Two upright posts carry 19-inch equipment at the rear of a 600 mm wide bay, one at each side. We need 2,000 a year.

Datum: x from the bay's side, y from its front, z from mid height.
- Roof and base pans: side wall's inner face at x 2, rear wall's at y 348, floors at z ±998. Their side returns end at y 316. The post is welded to them.
- Equipment bolts to a face at y 346, by cage nuts in 9.5 mm square holes at x 67.45: 40 units of 44.45 mm centred on z 0, with holes at 6.35, 22.225 and 38.1 in each. At least 450 mm must stay clear between the posts. Equipment ears begin at x 58.7.
- A rear panel lies at y 348, with M5 screws at x 54, z ±288.9 and ±866.8.
- Knee braces seat at y 316, with M5 screws at x 25, z ±870 and ±889.
- Load: 750 N a post, 140 mm in front of it. Dry room.

750 N at 140 mm puts 105 N m into the post, so it needs depth from front to back. The neighbours leave y 316 to 348, and a channel 40 mm wide fills that. Its rear lip runs on to x 74.5 and is itself the 19-inch rail, with 451 mm clear between the two. At the weakest height, where square holes and screw holes coincide, the section modulus is about 1,830 mm³, which gives 57 MPa. DC01 of 2 mm yields at 140 MPa or more.

The strip is turret-punched, folded, welded to the pans and powder coated. It is 1,992 mm long, which leaves 2 mm at each end for the weld jig to take up.

Every hole pattern is symmetrical about mid height, so the same post turned upside down serves the other side.

M5 threads sit in drawn collars. Those for the rear panel point forwards, towards the equipment. They are 1.5 mm high and pass the ears' edge with 1.2 mm to spare.

The model, in CadQuery:

```python
"""Rail post."""

import math

import cadquery as cq

WIDE = 600
DEPTH = 350
HEIGHT = 2000
THICK = 2
COLLAR = 2
LOW_COLLAR = 1.5
RIM = 32
INSIDE = HEIGHT / 2 - RIM  # from mid height to the pans' side returns
POST_W, POST_Y, RAIL_Y, LIP_SCREW = 40, 316, 346, 54  # a post's face, and its lip at the rear
PANEL_Y = RAIL_Y + THICK
BRACE_IN = 25
KNEE = 65
BRACE_HOLES = (14, 33)
U = 44.45
UNITS = 40
U_HOLES = (6.35, 22.225, 38.1)
SQUARE = 9.5
COLUMNS = 465.1
OPENING = 451
PANEL_SCREW_Z = [k * U for k in (-19.5, -6.5, 6.5, 19.5)]
SIDES = (-1, 1)


def bend(body, corners, r):
    """Round the upright edges at the given corners of the section."""
    return (
        body.edges("|Z")
        .filter(lambda e: any(math.hypot(e.Center().x - x, e.Center().y - y) < 0.01 for x, y in corners))
        .fillet(r)
    )


def collars(body, y, inward, places, d=5, t=THICK, high=COLLAR):
    """Tapped holes, each with a drawn collar on the far side of the sheet."""
    # XZ faces -y, so a positive extrusion runs towards the front
    face = cq.Workplane("XZ", origin=(0, y, 0)).pushPoints(places)
    depth = -inward * (t + high)
    return body.union(face.circle((d + t) / 2).extrude(depth)).cut(face.circle(d / 2).extrude(depth))


lip = (WIDE - OPENING) / 2
left, right = THICK, THICK + POST_W
half = HEIGHT / 2 - 2 * THICK

post = (
    cq.Workplane("XY", origin=(0, 0, -half))
    .polyline([
        (left, DEPTH - THICK),
        (left, POST_Y),
        (right, POST_Y),
        (right, RAIL_Y),
        (lip, RAIL_Y),
        (lip, PANEL_Y),
        (right - THICK, PANEL_Y),
        (right - THICK, POST_Y + THICK),
        (left + THICK, POST_Y + THICK),
        (left + THICK, DEPTH - THICK),
    ])
    .close()
    .extrude(2 * half)
)
# the outsides of the bends, then the insides
post = bend(post, [(left, POST_Y), (right, POST_Y), (right - THICK, PANEL_Y)], 2 * THICK)
post = bend(post, [(left + THICK, POST_Y + THICK), (right - THICK, POST_Y + THICK), (right, RAIL_Y)], THICK)

post = collars(post, POST_Y, 1, [(BRACE_IN, s * (INSIDE - KNEE - k)) for s in SIDES for k in BRACE_HOLES])
post = collars(post, PANEL_Y, -1, [(LIP_SCREW, z) for z in PANEL_SCREW_Z], high=LOW_COLLAR)

squares = (
    cq.Workplane("XZ", origin=(0, PANEL_Y, 0))
    .pushPoints([((WIDE - COLUMNS) / 2, (u - UNITS / 2) * U + k) for u in range(UNITS) for k in U_HOLES])
    .rect(SQUARE, SQUARE)
    .extrude(THICK)
)
post = post.cut(squares)

result = post
```
